This pin joins three layers of a pin-and-beam construction kit: one goes on from one end, two from the other. Pupils push it in and pull it out by hand.

- Layers are 8 mm apart and each piece is 7.8 mm thick.
- Every hole is 4.9 mm at its waist, with a 6.2 mm counterbore at both ends and seats 6.4 mm apart.
- Measured from the joint between the first and second layers, the outer faces lie at 7.9 mm on one side and 15.9 mm on the other. Nothing may stand out of them.
- It should hold by friction and catch at both ends, with no more than 30 N to push in or pull out.
- Worst load: 25 N across the pin, in the links of a robot arm.
- 120,000 a year, in two colours.

Both ends must close to pass a hole and then open again, which calls for a springy plastic: moulded acetal. The slit ends are 4.95 mm, just tight in the hole's waist, and the closed shank in the second layer is 4.92 mm. A 5.9 mm collar, 1.4 mm thick, fits the 1.6 mm between the seats of two facing pieces.

Each end is slit 6.6 mm deep and carries a 5.5 mm lip that opens behind the last seat. The lip is ramped both ways, for an estimated 10 N in and 12 N out. Behind the lips the slit widens from 1.4 to 2 mm, so the halves bend more easily. The ends stop flush, 7.9 and 15.9 mm from the joint.

The second layer sits on closed shank, which can't spring. At 4.95 mm, its 0.05 mm of interference would press with about 2.5 MPa on 74 mm²; at a friction of 0.2 that takes some 36 N to push, and with the lips about 48 N to pull out of both layers, past the 30 N limit. So the shank is 4.92 mm from the collar to 10.3 mm from the joint, 1 mm past the root of the long end's slit, and widens to 4.95 mm over the next millimetre, where the halves can spring.

The holes' draft leaves the closed shank tight only near the waist's middle: about 1 MPa on 29 mm², or 6 N. With the lips and some 2 N from the slit end, that makes about 18 N to push in and 20 N to pull out of both layers; a shank that comes out at 4.93 mm makes it 27 N. At 4.9 mm the second layer would have no grip, and a piece with no third layer behind it would slide loose.

A 3.1 mm bore leaves an even wall of 0.9 mm and a section of 11.5 mm². At 25 N that is 2.2 MPa in shear. Bending is greater: 25 N at the third layer's middle, 4.8 mm from the second layer's seat, puts 120 N mm on a section modulus of 9.8 mm³, or 12 MPa. Acetal yields at about 65 MPa, so the shank holds. Two core pins form the bore and meet inside. The gate sits on a flat of the collar, so its stub stays within the counterbore.

CAD program (CadQuery, mm):

```python
"""Long pin."""

import math
import cadquery as cq

PITCH = 8
HOLE = 4.9
SIDE_DRAFT = 0.9
FRICTION_D = 4.95
SHANK_D = 4.92  # the closed shank in the second layer can't spring: at 4.95 it would take about 36 N to push
COLLAR_D, COLLAR_T = 5.9, 1.4
GATE_FLAT = 2.55  # from a pin's axis: the gate's stub stays inside the counterbore
LIP_D, LIP_AT, PIN_END = 5.5, 7.5, 7.9
LIP_IN, LIP_OUT = 40, 45  # ramps: the lips alone take about 10 N to go in and about 12 N to come out
PIN_BORE, SLIT_W, SLIT_DEEP = 3.1, 1.4, 6.6
WINDOW_W, WINDOW_L = 2, 5  # the slit widens behind the lips; each half bends 0.3 under 4 N, at a strain of 1.3%


def pin_end(d, length=0):
    """Half of a pin along +z: collar and slit shank, with a lip that closes to the hole's size and snaps into its counterbore."""
    crest, root = length + LIP_AT, length + PIN_END - SLIT_DEEP
    closed = SHANK_D if length else d  # up to where the slit halves can spring
    body = (
        cq.Workplane("XZ")
        .polyline([
            (0, 0),
            (COLLAR_D / 2, 0),
            (COLLAR_D / 2, COLLAR_T / 2),
            (closed / 2, COLLAR_T / 2),
            (closed / 2, root + 1),
            (d / 2, root + 2),
            (d / 2, crest),
            (0, crest),
        ])
        .close()
        .revolve(360, (0, 0, 0), (0, 1, 0))
    )
    lip = cq.Workplane("XY", origin=(0, 0, crest)).slot2D(LIP_D, HOLE, 90)
    lip_in = lip.extrude(PIN_END - LIP_AT, combine=False, taper=LIP_IN)
    lip_out = (
        cq.Workplane("XY", origin=(0, 0, crest))
        .slot2D(LIP_D, HOLE, 90)
        .extrude(-0.5, combine=False, taper=LIP_OUT)
    )
    bore = cq.Workplane("XY").circle(PIN_BORE / 2).extrude(length + PITCH)
    slit = cq.Workplane("XY", origin=(0, 0, root)).box(PITCH, SLIT_W, PITCH, centered=(True, True, False))
    window = (
        cq.Workplane("XY")
        .box(PITCH, WINDOW_W, WINDOW_L)
        .edges("|X")
        .fillet((WINDOW_W - SLIT_W) / 2)
        .translate((0, 0, root + WINDOW_L / 2))
    )
    return body.union(lip_in).union(lip_out).cut(bore).cut(slit).cut(window)


def gate_flat():
    """Taken off a pin's collar; it falls away on both sides of the parting line."""
    fall = GATE_FLAT - COLLAR_D / 2 * math.tan(math.radians(SIDE_DRAFT))
    return (
        cq.Workplane("XY")
        .polyline([(-COLLAR_D / 2, fall), (0, GATE_FLAT), (COLLAR_D / 2, fall), (0, COLLAR_D)])
        .close()
        .extrude(COLLAR_T, both=True)
    )


d = FRICTION_D
length = PITCH

result = (
    pin_end(d, length)
    .union(pin_end(d).rotate((0, 0, 0), (1, 0, 0), 180))
    .cut(gate_flat())
)
```
